Each toy has two of these, so 400,000 a year. The terminal joins a small solar panel to a loose wire that a child pushes in: 1.2 mm over the insulation, with a bare end of 0.5 mm. It must grip and release many times, without a tool, and carry 75 mA at 1 V.

Datum: the panel's rear edge, x rearward. The terminal is soldered to a foil pad on the board's top, 1.2 mm wide along that edge, with its middle line at x −0.6. It then lies in a pocket reaching to x 9.1. The pocket is 4.9 mm wide, its axis 1.65 mm above the foil, with its floor 2.5 mm below the axis. The wire comes from above at x 3.6 to 5.3.

A plastic hook stands 4.0 mm to one side of the axis on the left terminal and to the other side on the right one; solder must stay clear of it. One part should serve both sides.

A close-wound spring is contact and clamp in one: the bare wire slips between two coils, which pinch it. I coil it from 0.4 mm spring steel, nickel plated so that it solders and stays bright.

Sixteen turns, 4.6 mm across, make a coil 7.0 mm long. It starts 0.7 mm behind the board, passes right under the wire's opening, and has room to grow by the wire's 0.5 mm. Winding it with about 0.5 N of initial tension gives the grip.

The first turn runs out into a cranked leg, which goes 1.7 mm back along the axis and then turns into a 3 mm foot. The foot lies flat along the pad and takes the solder. It crosses the end of its own coil and does not point outward, so it stays within the coil's width. That keeps it clear of the hook on either side, and one part does for both. The bends have 0.8 mm radius.

The part in CadQuery (millimetres):

```python
"""Panel terminal.

The coil's axis is z, which points rearward; z = 0, the coil's front end, is the brief's x 0.7.
To be fitted, the piece is turned by FOOT_TURN about z; with the program's x axis then pointing down, the foot lies flat on the pad.
"""

import math
import cadquery as cq

WALL = 1.1
SPRING_D, SPRING_WIRE, SPRING_PITCH = 4.6, 0.4, 0.41  # close-wound with 0.5 N of initial tension, so that they pinch a wire's end; the coils are drawn a hair apart
COIL_R, SPRING_BEND = (SPRING_D - SPRING_WIRE) / 2, 0.8
PANEL_COILS = 16
SPRING_SHANK, SPRING_FOOT = 1.7, 3.0  # the leg: from the first coil along the axis, then across it
TRAY_BOTTOM = -7.1
FLOOR = TRAY_BOTTOM + WALL
BOARD = 0.8
PAD = 0.05
PANEL_SPRING_Z = -3.5
LEG_REACH, LEG_LAG = math.hypot(COIL_R, SPRING_BEND), math.degrees(math.atan2(SPRING_BEND, COIL_R))
FOOT_DROP = PANEL_SPRING_Z - (FLOOR + BOARD + PAD + SPRING_WIRE / 2)
FOOT_TURN = LEG_LAG - math.degrees(math.acos(FOOT_DROP / LEG_REACH))
PANEL_FOOT_WAY = 90 - FOOT_TURN


def terminal_leg(foot_way):
    """Tip of the foot, both corners of the leg, and the start of the first coil."""
    start = cq.Vector(COIL_R, 0, SPRING_WIRE / 2)
    knee = start - cq.Vector(0, math.tau * COIL_R, SPRING_PITCH).normalized() * (SPRING_BEND + 0.02)
    heel = cq.Vector(knee.x, knee.y, start.z - SPRING_SHANK)
    way = math.radians(foot_way)
    return [heel + cq.Vector(math.cos(way), math.sin(way), 0) * SPRING_FOOT, heel, knee, start]


coils = PANEL_COILS
foot_way = PANEL_FOOT_WAY

leg = terminal_leg(foot_way)
leg_wire = cq.Wire.makePolygon(leg).fillet(SPRING_BEND)
coil_wire = cq.Wire.makeHelix(SPRING_PITCH, coils * SPRING_PITCH, COIL_R, center=cq.Vector(0, 0, SPRING_WIRE / 2))
path = cq.Wire.assembleEdges(leg_wire.Edges() + coil_wire.Edges())

result = (
    cq.Workplane(cq.Plane(origin=leg[0], normal=leg[1] - leg[0]))
    .circle(SPRING_WIRE / 2)
    .sweep(path, transition="transformed")
)
```
